First gear of an actuator drive, carried on the motor's shaft. Lengths are from the motor's mounting face.

- Shaft: 6 mm across, with a flat 2.5 mm from its axis. The flat runs from 9 mm to the shaft's end at 18 mm.
- Mating wheel: 60 teeth, module 0.6, 20°, no profile shift. It lies at 9.2 to 19.2 mm, with its axis 23.64 mm from the motor's.
- Reduction 60:18.
- Torque 0.42 N m at 4,000 rpm, in both directions, with frequent reversals.
- It must not work loose or creep along the shaft under vibration.
- Greased for life in a closed case, -40 to +85 °C outside.
- 20,000 a year.

The outline is the same over the whole length, flat included, so a powder press forms teeth and bore in one stroke. The part is then hardened, as each of its teeth works 3.3 times as often as one on the wheel.

- **Teeth:** 18 of module 0.6. Unshifted gears would need 0.6 x 78 / 2 = 23.4 mm between axes. The given 23.64 allows a profile shift of 0.4, which thickens the tooth roots.
- **Rim:** the shift also raises the root circle to 9.8 mm. Over the 6.05 mm bore that leaves about 1.9 mm of metal, against 1.6 without it.
- **Width:** 9 mm, the length of the flat, of which 8.8 meets the wheel. The tooth force is 0.42 / 0.0054 = 78 N. Even with the form factor of an unshifted tooth, 0.31, the root sees 78 / (8.8 x 0.6 x 0.31) = 48 MPa.
- **Hold:** the flat carries the torque. Retaining compound fills the 0.05 mm of play and stops creep and rattle at reversals.

The part in OpenSCAD (millimetres):

```openscad
// Pinion. Its end toward the motor lies on z = 0, 9 mm from the motor's mounting face.

$fn = 96;

FINE = 0.6;
PINION_TEETH = 18;
PINION_SHIFT = 0.4;
PINION_W = 9;
PINION_PLAY = 0.05;
MOTOR_SHAFT = 6;
MOTOR_FLAT = 2.5;
ARC_STEPS = 8;
eps = 0.01;

function polar(r, angle) = [r * cos(angle), r * sin(angle)];

// The centre of the circle through three points.
function arc_centre(p, q, r) =
    let (u = q - p, v = r - p, uu = u * u, vv = v * v)
    p + [v.y * uu - u.y * vv, u.x * vv - v.x * uu] / (2 * cross(u, v));

// Points on the arc from p through q to r, without r itself; less than a half turn.
function arc(p, q, r) =
    let (
        c = arc_centre(p, q, r),
        s = p - c,
        e = r - c,
        sweep = atan2(cross(s, e), s * e),
        start = atan2(s.y, s.x)
    )
    [for (i = [0 : ARC_STEPS - 1]) c + polar(norm(s), start + sweep * i / ARC_STEPS)];

// Involute angle in degrees at radius r.
function involute(base, r) =
    let (a = acos(base / r)) tan(a) * 180 / PI - a;

// The outline of an involute spur gear, 20 degrees, with a tooth on +X.
module teeth(size, count, shift = 0) {
    pitch = size * count / 2;
    base = pitch * cos(20);
    root = pitch + (shift - 1.25) * size;
    tip = pitch + (shift + 1) * size;
    foot = max(base, root + 0.3 * size);
    middle = pitch + shift * size;

    function half(r) =
        (PI / 2 - 0.08 + 2 * shift * tan(20)) / count * 180 / PI
        + involute(base, pitch) - involute(base, r);  // thinned for backlash

    polygon([
        for (k = [0 : count - 1])
            let (a = 360 * k / count, b = 360 * (k + 1) / count)
            each concat(
                arc(polar(foot, a - half(foot)), polar(middle, a - half(middle)), polar(tip, a - half(tip))),
                [polar(tip, a - half(tip))],
                arc(polar(tip, a + half(tip)), polar(middle, a + half(middle)), polar(foot, a + half(foot))),
                arc(polar(foot, a + half(foot)), polar(root, (a + b) / 2), polar(foot, b - half(foot)))
            )
    ]);
}

module motor_shaft_section(play) {
    difference() {
        circle(d = MOTOR_SHAFT + play);
        translate([MOTOR_FLAT + play / 2, -MOTOR_SHAFT / 2])
            square(MOTOR_SHAFT);
    }
}

// the flat drives it, retaining compound keeps it on
difference() {
    linear_extrude(PINION_W)
        teeth(FINE, PINION_TEETH, PINION_SHIFT);
    translate([0, 0, -eps])
        linear_extrude(PINION_W + 2 * eps)
            motor_shaft_section(PINION_PLAY);
}
```
